- Front wheel of a steel track; it guides the chain round and takes its tension.
- Datum: axle and mid-plane.
- Chain: two rails, from 30.5 to 60.5 mm each side. The space between them is free for guidance.
- Axle 50 mm, on a bush at each side: seat 60 mm, shoulder 65 mm out.
- Floating face seals: 84 mm housings with 10 degree ramps, running faces 81 mm out.
- About 90 cm³ of oil stays inside.
- Load: 90 kN rearward at full recoil, and side push in steering.
- Pushed fully back, it must clear a roller 194 mm behind and 132 mm below. That roller's radius is 46 mm up to 20 mm from the mid-plane, and rises evenly to 60 mm at 32 mm. From 62.5 mm out it has flanges, which slope up to 71 mm radius at 64.5 mm and to 72 mm at 65.5 mm.
- Runs in mud and stones.
- 300 a year.

Between the bush seats the oil needs a chamber 72 mm across, wider than the 60 mm bores that lead to it. A sand casting round a core forms it directly, and 300 wheels a year suit a pattern better than a forging die. Cast 42CrMo4 lets the treads be hardened.

The treads have a 163 mm radius. Fully back, the roller is 234.6 mm away between centres, so the treads clear its treads by nearly 12 mm. Its flanges would touch a wider rim; this one ends 59 mm out and clears them by about 5.5 mm. A central flange of 179 mm radius runs between the rails; its edges clear the roller's sloping sides by nearly 5 mm. It is 56 mm wide at its root, which leaves 2.5 mm each side.

A 12 mm web joins rim and hub, with 8 mm blends. Rim and hub taper toward their ends, so the pattern draws. Treads, hub and seal seats are milled. Eight 6.6 mm holes in the web hold the wheel on the mill's table. The web's strength against side push is still to be tested.

CAD program (FreeCAD, mm):

```python
"""Idler."""

import math
import FreeCAD as App
import Part
from FreeCAD import Vector

HOLD_D = 6.6  # holes by which wide pieces are screwed to the mill's table
IDLER_HOLDS = 8
IDLER_HOLD_R = 120
IDLER_HUB = dict(axle=50, seat=60, flange=70, face=81)
OIL_CHAMBER_R, OIL_CHAMBER_S, BRONZE_FROM, BEARING_FLANGE_T = 36, 18, 23, 4  # the chamber holds 90 cm3 round the axle
FACE_SEAL_L = 10
SEAL_FLOAT = 2
SEAL_R, SEAL_RAMP, SEAL_LIP, SEAL_LIP_L, SEAL_LEAD, SEAL_GAP = 42, 10, 0.3, 1.6, 0.4, 2  # seat of a floating face seal: a ramp behind a retaining lip
SEAL_ROOM = FACE_SEAL_L + SEAL_FLOAT
TREAD_FROM = 28
IDLER_R, IDLER_FLANGE_R, IDLER_FLANGE_S, IDLER_RIM_S, IDLER_RIM_R, IDLER_WEB, IDLER_HUB_R, IDLER_BLEND = 163, 179, 22, 59, 150, 12, 49, 8
IDLER_HUB_S = IDLER_HUB["face"] - SEAL_GAP / 2


def both_ends(half):
    """A profile (radius, z) for z >= 0, with its mirror image before it."""
    return [(r, -z) for r, z in reversed(half)] + half


def half_section(outside, inside):
    """The section of a turned piece, between two profiles (radius, z) that both run up its axis."""
    return [Vector(r, 0, z) for r, z in outside + inside[::-1]]


SEAL_DEEP = SEAL_ROOM - SEAL_GAP / 2


def ramp_r(depth):
    return SEAL_R - (depth - SEAL_LIP_L) * math.tan(math.radians(SEAL_RAMP))


def seal_seat(hub, way):
    """Lead-in, lip and ramp, from the seat's mouth; way is -1 here, as the seat runs inward from the hub's end."""
    steps = [(SEAL_R - SEAL_LIP + SEAL_LEAD, 0), (SEAL_R - SEAL_LIP, SEAL_LEAD), (SEAL_R, SEAL_LIP_L), (ramp_r(SEAL_DEEP), SEAL_DEEP)]
    return [(r, hub["face"] + way * (SEAL_GAP / 2 + depth)) for r, depth in steps]


def thrust_s(hub):
    return hub["face"] - SEAL_ROOM


def shoulder_s(hub):
    return thrust_s(hub) - BEARING_FLANGE_T


def hub_inside(hub):
    """Oil chamber, bush seat and seal seat."""
    seat, shoulder = hub["seat"] / 2, shoulder_s(hub)
    return [(OIL_CHAMBER_R, OIL_CHAMBER_S), (seat, BRONZE_FROM), (seat, shoulder - 1), (seat + 1, shoulder), (ramp_r(SEAL_DEEP), shoulder), *reversed(seal_seat(hub, -1))]


IDLER_HALF = [(IDLER_FLANGE_R, 0), (IDLER_FLANGE_R - 1, IDLER_FLANGE_S), (IDLER_FLANGE_R - 1 - TREAD_FROM + IDLER_FLANGE_S, TREAD_FROM), (IDLER_R, TREAD_FROM), (IDLER_R, IDLER_RIM_S), (IDLER_RIM_R + 3, IDLER_RIM_S), (IDLER_RIM_R, IDLER_WEB), (IDLER_RIM_R - 10, IDLER_WEB / 2),
              (IDLER_HUB_R + 12, IDLER_WEB / 2), (IDLER_HUB_R + 2, IDLER_WEB), (IDLER_HUB_R, IDLER_HUB_S)]


def blend(before, corner, after, radius):
    """Start, middle and end of the arc that rounds a corner."""
    to_before = (before - corner).normalize()
    to_after = (after - corner).normalize()
    inward = (to_before + to_after).normalize()
    angle = to_before.getAngle(to_after) / 2
    reach = radius / math.tan(angle)
    middle = corner + inward * (radius / math.sin(angle) - radius)
    return corner + to_before * reach, middle, corner + to_after * reach


def idler_section(half, inside):
    """Both halves, with the web blended into rim and hub."""
    points = half_section(both_ends(half[1:])[:len(half) - 1] + half, inside)
    corners = []
    for i, p in enumerate(points):
        if abs(p.z) < IDLER_WEB + 1 and IDLER_HUB_R < p.x < IDLER_R:
            corners.append(blend(points[i - 1], p, points[(i + 1) % len(points)], IDLER_BLEND))
        else:
            corners.append((p,))
    edges = []
    for i, corner in enumerate(corners):
        edges.append(Part.LineSegment(corners[i - 1][-1], corner[0]).toShape())
        if len(corner) == 3:
            edges.append(Part.Arc(*corner).toShape())
    return Part.Face(Part.Wire(edges))


section = idler_section(IDLER_HALF, both_ends(hub_inside(IDLER_HUB)))
idler = section.revolve(Vector(0, 0, 0), Vector(0, 0, 1), 360)

holes = []
for i in range(IDLER_HOLDS):
    angle = 2 * math.pi * i / IDLER_HOLDS
    foot = Vector(IDLER_HOLD_R * math.cos(angle), IDLER_HOLD_R * math.sin(angle), -IDLER_WEB)
    holes.append(Part.makeCylinder(HOLD_D / 2, 2 * IDLER_WEB, foot))

result = idler.cut(holes)
Part.show(result)
```
